- Job: carries a servo motor on its machine and holds the front bearing. Datum: mounting face z = 0, rearward positive; angles about the shaft, 90° at the cable side.
- Machine: 80 mm square; pilot 70 h7, 3 mm forward; four M5 bolts on a 90 mm circle at 45°.
- Housing: face at z = 8, bore 74 JS7 with a 1.35 mm chamfer for a 1 mm O-ring; four M4 threads at R41.5, at 30, 120, 210 and 300°. Their screws enter from the front, with heads 7 x 4 mm.
- Bearing 47 x 14 mm, front face at z = 0. A plate clamps it from behind, drawn by three M3 screws from the front at R30, at 90, 210 and 330°. Their heads are 5.5 x 3 mm, with sealant under them to keep splashes out.
- A circlip 27 mm across turns just before the bearing.
- Winding resin starts at z = 17.5.
- Loads: 491 N radial at z = 7, 180 N forward, 7.1 N m.
- About 106 °C, splashed; 20,000 a year.

The flange needs lugs, pockets and many holes at 20,000 a year, so it is die-cast in A380 with most of its holes cored, then machined where it fits.

The bearing seat and the 74.02 mm spigot both open to the rear and can be turned in one chucking, which keeps the rotor central in the housing. The spigot is 0.02 mm tight and 4.5 mm long.

The seat is 13.7 mm deep, so the 14 mm bearing stands 0.3 mm proud and the plate clamps the ring, not the casting. Inside 41 mm the shoulder is relieved by 0.5 mm and touches only the outer ring. A 30 mm opening clears the circlip by 1.5 mm.

The M4 heads sink into notches 4.3 mm deep, 0.3 mm below the mounting face, with 3.7 mm of metal under them. Pockets between the three screw lugs save metal and leave a 4 mm floor behind the pilot.

The part in build123d (millimetres):

```python
"""Front flange."""

import math
from functools import cache
from build123d import *

FLANGE_T = 8
FRAME = 80
SCREW_R = 41.5  # circle of the frame screws, and of four blind cores that save metal
FRAME_SCREW_ANGLES = (30, 120, 210, 300)
COVER_SCREW_ANGLES = (60, 150, 240, 330)  # of the blind cores; no screw enters the flange here
DRAFT_OUT = 0.9  # half the draft of the flange's rim
DRAFT_IN = 2  # die castings, deep cores
DRAFT_LOW = 3  # die castings, shallow features
STOCK = 0.5  # on machined faces of the castings
CAST_R = 0.8  # inside corners of the castings
LEAD_IN = 0.4
CLEAR = {2: 2.4, 2.5: 2.9, 3: 3.4, 4: 4.5}
SMALL_REGISTER = 74  # the housing's bore, which takes the spigot
FLANGE_SPIGOT_L = 4.5
SPIGOT_TIGHT = 0.02  # the flange goes lightly tight into the housing, and so centres the rotor in the stator
FLANGE_CORNER = 5
PILOT_D = 70
PILOT_H = 3
MOUNT_R = 45
MOUNT_HOLE = 6
MOUNT_ANGLES = (45, 135, 225, 315)
NOTCH_W = 8.5
NOTCH_DEEP = 4.3
FRONT_OPENING = 30
FRONT_RELIEF_D, FRONT_RELIEF_DEEP = 41, 0.5  # the shoulder touches the outer ring only
FRONT_BOSS_D = 54
RETAINER_SCREW_R = 30
RETAINER_ANGLES = (90, 210, 330)
RETAINER_LUG_D = 7.5
RETAINER_SCREW_SEAT = 1
RETAINER_HEAD_BORE = 6
RETAINER_WAIST = 4  # where the two pins of a cored hole meet
FLANGE_POCKET_D, FLANGE_POCKET_FLOOR, CORNER_CORE_D = 68.5, 1, 3.6
FRONT_BEARING = (20, 47, 14, 28.6)  # 6204
RETAINER_GRIP = 0.3  # the outer ring stands proud of its seat, so that the retainer clamps it; its screws take 0.5 N m
FRONT_SEAT_L = FRONT_BEARING[2] - RETAINER_GRIP
UP = (Align.CENTER, Align.CENTER, Align.MIN)
FLIP = Rot(180, 0, 0)


def tan(degrees):
    return math.tan(math.radians(degrees))


def polar(radius, angle):
    return radius * math.cos(math.radians(angle)), radius * math.sin(math.radians(angle))


def around(radius, angles, z=0):
    """Places on a circle, each with its x pointing outward."""
    return [Location((*polar(radius, angle), z), (0, 0, angle)) for angle in angles]


def edges_at(builder, z):
    return builder.edges().filter_by_position(Axis.Z, z - 0.01, z + 0.01)


def half_section(points):
    """A sketch of (radius, z) points, to revolve about z."""
    with BuildSketch(Plane.XZ) as section:
        Polygon(*points, align=None)
    return section.sketch


def core_pin(tip_d, length, draft):
    """A cored hole that narrows from its mouth at z = 0 up to its tip."""
    with BuildPart(mode=Mode.PRIVATE) as pin:
        Cone(tip_d / 2 + length * tan(draft), tip_d / 2, length, align=UP)
    return pin.part


def spigot_points(register, root, length):
    """A spigot's flank from its root to its chamfered end; length is positive toward the rear."""
    r, end = (register + SPIGOT_TIGHT) / 2, root + length
    return [(r, root), (r, end - math.copysign(LEAD_IN, length)), (r - LEAD_IN, end)]


def notch_outlines(z, width):
    """Notches for the heads of the frame screws, open to the nearest side."""
    with BuildSketch(Plane.XY.offset(z)) as notches:
        for angle in FRAME_SCREW_ANGLES:
            with Locations(Location((*polar(SCREW_R, angle), 0), (0, 0, angle - FRAME_SCREW_ANGLES[0]))):
                with Locations((NOTCH_W / 2, 0)):
                    SlotCenterToCenter(NOTCH_W, width)
    return notches.sketch


@cache
def flange_casting():
    """The front flange as cast; z = 0 is its mounting face, and the die parts at its back."""
    bore, seat_l = FRONT_BEARING[1], FRONT_SEAT_L
    with BuildPart() as casting:
        with BuildSketch(Plane.XY.offset(FLANGE_T + STOCK)):
            RectangleRounded(FRAME, FRAME, FLANGE_CORNER)
        extrude(amount=-FLANGE_T - 2 * STOCK, taper=2 * DRAFT_OUT)
        with BuildSketch(Plane.XY.offset(-STOCK)):
            Circle(PILOT_D / 2 + STOCK + 0.1)
        extrude(amount=-PILOT_H, taper=DRAFT_LOW)
        with BuildSketch(Plane.XY.offset(FLANGE_T + STOCK)):
            Circle(SMALL_REGISTER / 2 + STOCK + 0.1)
        extrude(amount=FLANGE_SPIGOT_L, taper=DRAFT_LOW)
        with BuildSketch(Plane.XY.offset(FLANGE_T + FLANGE_SPIGOT_L + STOCK)) as boss:
            Circle(FRONT_BOSS_D / 2)
            with Locations(*around(RETAINER_SCREW_R, RETAINER_ANGLES)):
                Circle(RETAINER_LUG_D / 2)
            fillet([v for v in boss.vertices() if abs(math.hypot(v.X, v.Y) - FRONT_BOSS_D / 2) < 0.01 and abs(v.Y) > 0.01], 1.5)
        extrude(amount=seat_l - FLANGE_T - FLANGE_SPIGOT_L, taper=DRAFT_LOW)
        # pockets round the boss, between the screw lugs
        with BuildSketch(Plane.XY.offset(FLANGE_T + FLANGE_SPIGOT_L + STOCK)) as pockets:
            Circle(FLANGE_POCKET_D / 2)
            Circle(FRONT_BOSS_D / 2 + 0.3, mode=Mode.SUBTRACT)
            with Locations(*around(RETAINER_SCREW_R, RETAINER_ANGLES)):
                Rectangle(2 * RETAINER_LUG_D, RETAINER_LUG_D + 0.6, mode=Mode.SUBTRACT)
            fillet([v for v in pockets.vertices() if abs(v.Y) > 0.01], 2.5)
        extrude(amount=FLANGE_POCKET_FLOOR - FLANGE_T - FLANGE_SPIGOT_L - STOCK, taper=DRAFT_LOW, mode=Mode.SUBTRACT)
        fillet(edges_at(casting, FLANGE_POCKET_FLOOR), CAST_R)
        # cored holes: the retainer screws' are left as cast
        for place in around(RETAINER_SCREW_R, RETAINER_ANGLES):
            with Locations(place * Pos(0, 0, -PILOT_H - STOCK)):
                add(core_pin(RETAINER_HEAD_BORE, PILOT_H + STOCK + RETAINER_SCREW_SEAT, 2 * DRAFT_LOW), mode=Mode.SUBTRACT)
            with Locations(place * Pos(0, 0, RETAINER_SCREW_SEAT)):
                add(core_pin(CLEAR[3], RETAINER_WAIST - RETAINER_SCREW_SEAT, 2 * DRAFT_IN), mode=Mode.SUBTRACT)
            with Locations(place * Pos(0, 0, seat_l + STOCK) * FLIP):
                add(core_pin(CLEAR[3], seat_l + STOCK - RETAINER_WAIST, DRAFT_LOW), mode=Mode.SUBTRACT)
        with Locations(*around(MOUNT_R, MOUNT_ANGLES, -STOCK)):
            add(core_pin(MOUNT_HOLE - 1.5, FLANGE_T + 2 * STOCK, DRAFT_LOW), mode=Mode.SUBTRACT)
        for place in around(SCREW_R, COVER_SCREW_ANGLES, FLANGE_T + STOCK):
            with Locations(place * FLIP):
                add(core_pin(CORNER_CORE_D, FLANGE_T - 2 * FLANGE_POCKET_FLOOR, 2 * DRAFT_IN), mode=Mode.SUBTRACT)
        extrude(notch_outlines(-STOCK, NOTCH_W - STOCK), amount=NOTCH_DEEP, taper=2 * DRAFT_LOW, mode=Mode.SUBTRACT)
        # cored bearing seat and shaft opening
        with BuildSketch(Plane.XY.offset(seat_l + STOCK)):
            Circle(bore / 2 - STOCK / 2)
        extrude(amount=-seat_l - 0.2, taper=DRAFT_LOW, mode=Mode.SUBTRACT)
        with BuildSketch(Plane.XY.offset(STOCK)):
            Circle(FRONT_OPENING / 2 - STOCK + 0.1)
        extrude(amount=-PILOT_H - 2 * STOCK, taper=2 * DRAFT_LOW, mode=Mode.SUBTRACT)
    return casting.part


def flange_front_profile():
    """The turned front: pilot, then mounting face."""
    r = PILOT_D / 2 - 0.01  # h7
    return [(FRONT_OPENING / 2, -PILOT_H), (r - LEAD_IN, -PILOT_H), (r, LEAD_IN - PILOT_H), (r, 0)]


def flange_seat_profile():
    """The bored bearing seat, from the boss to the shaft opening."""
    r, deep = FRONT_BEARING[1] / 2, FRONT_SEAT_L
    return [(r + LEAD_IN, deep), (r, deep - LEAD_IN), (r, 0), (FRONT_RELIEF_D / 2, 0), (FRONT_RELIEF_D / 2 - FRONT_RELIEF_DEEP, -FRONT_RELIEF_DEEP), (FRONT_OPENING / 2, -FRONT_RELIEF_DEEP), (FRONT_OPENING / 2, -PILOT_H)]


FLANGE_BOSS_TURNED = RETAINER_SCREW_R + RETAINER_LUG_D / 2 + 0.5  # the spigot's end is faced in to this radius

with BuildPart() as flange:
    add(flange_casting())
    back = [(FRAME, FLANGE_T), *spigot_points(SMALL_REGISTER, FLANGE_T, FLANGE_SPIGOT_L), (FLANGE_BOSS_TURNED, FLANGE_T + FLANGE_SPIGOT_L), (FLANGE_BOSS_TURNED, FRONT_SEAT_L)]
    revolve(half_section([*flange_front_profile(), (FRAME, 0), *back, *flange_seat_profile()[:-1]]), Axis.Z, mode=Mode.INTERSECT)
    with Locations(*around(MOUNT_R, MOUNT_ANGLES)):
        Cylinder(MOUNT_HOLE / 2, FLANGE_T, align=UP, mode=Mode.SUBTRACT)
    with Locations(*around(SCREW_R, FRAME_SCREW_ANGLES)):
        Cylinder(CLEAR[4] / 2, FLANGE_T, align=UP, mode=Mode.SUBTRACT)
    extrude(notch_outlines(0, NOTCH_W), amount=NOTCH_DEEP, mode=Mode.SUBTRACT)

result = flange.part
```
